A small spray pump on a drone has to give 20 L/min at 2 bar. Its motor offers 0.18 N m at 10,500 rpm. We need the wheel that moves the liquid.

Heights are along the shaft from the casing's mounting face.
- Chamber: floor at z 3, with the inlet in its middle; back plate at z 19. A spiral wall comes within 17.6 mm of the axis.
- Shaft: 6 mm with a flat 2 mm from its axis, from z 8.5 up, and an M4 thread below that. A washer stops the wheel at z 15.5. An M4 nut and washer hold it from below at z 8, and a 7 mm socket, just under 12 mm outside, must reach them.
- A lip seal in the back plate should see as little pressure as possible.

The liquid is farm chemicals in water, with fine grit. 6,000 a year.

Tip speed makes the pressure. A 17 mm radius at 10,500 rpm gives 18.7 m/s, or 3.5 bar in theory, so 2 bar leaves room for losses; a flow test must confirm it. The wheel clears the spiral wall by 0.6 mm.

Acetal moulds accurately and runs true, and the shape draws straight from a two-part tool: a 2 mm disc with six straight radial vanes, 1.8 mm thick at the root, on its front. They end 1 mm above the chamber floor.

To spare the seal, six shorter vanes on the back, 0.7 mm from the plate, throw liquid outward. Six 2.5 mm holes through the disc, between the vanes, join the space behind it to the inlet side.

The hub is 7.5 mm long with a flatted bore, so the flat carries the torque and not the nut. The front vanes are cut back round the nut to let the socket in.

CAD program (CadQuery, mm):

```python
"""Impeller."""

import math
import cadquery as cq

SPINDLE_D = 6
SPINDLE_FLAT = 2
CASING_H = 19


def flatted_bore(z0, z1, play):
    plane = cq.Workplane("XY", origin=(0, 0, z0))
    flat = plane.center(SPINDLE_FLAT + play / 2 + 5, 0).rect(10, 10).extrude(z1 - z0)
    return plane.circle((SPINDLE_D + play) / 2).extrude(z1 - z0).cut(flat)


IMPELLER_R = 17
CHAMBER_FLOOR = 3
IMPELLER_BACK, IMPELLER_HUB = 15.5, 8

vane = cq.Workplane("XY")
for start, root, tip in ((4.2, IMPELLER_BACK - 1, CHAMBER_FLOOR + 1), (8, IMPELLER_BACK, CASING_H - 0.7)):  # on both sides of the disc
    end = IMPELLER_R - 0.15
    outline = cq.Sketch().rect(end - start, 1.8).vertices().fillet(0.6)
    blade = (
        cq.Workplane("XY", origin=((start + end) / 2, 0, root))
        .placeSketch(outline)
        .extrude(tip - root, taper=1)
    )
    vane = vane.add(blade)
vane = vane.combine()
socket_r = 6 + 5 * math.tan(math.radians(3))
vane = vane.cut(
    cq.Workplane(obj=cq.Solid.makeCone(6, socket_r, 5, cq.Vector(0, 0, IMPELLER_HUB), cq.Vector(0, 0, -1)))
)  # room for the nut's socket

impeller = (
    cq.Workplane("XZ")
    .polyline([
        (0, IMPELLER_BACK),
        (IMPELLER_R, IMPELLER_BACK),
        (IMPELLER_R - 0.1, IMPELLER_BACK - 2),
        (5.5, IMPELLER_BACK - 2),
        (5.2, IMPELLER_HUB),
        (0, IMPELLER_HUB),
    ])
    .close()
    .revolve(360, (0, 0, 0), (0, 1, 0))
    .edges("%CIRCLE")
    .edges(cq.selectors.RadiusNthSelector(1))
    .fillet(1)
)
for k in range(6):
    impeller = impeller.union(vane.rotate((0, 0, 0), (0, 0, 1), 60 * k))

# balance holes hold the seal at the inlet's pressure
holes = cq.Workplane("XY").polarArray(9, 30, 360, 6).circle(1.25).extrude(CASING_H)
impeller = impeller.cut(holes)
impeller = impeller.cut(flatted_bore(IMPELLER_HUB, IMPELLER_BACK, 0.1))

result = impeller
```
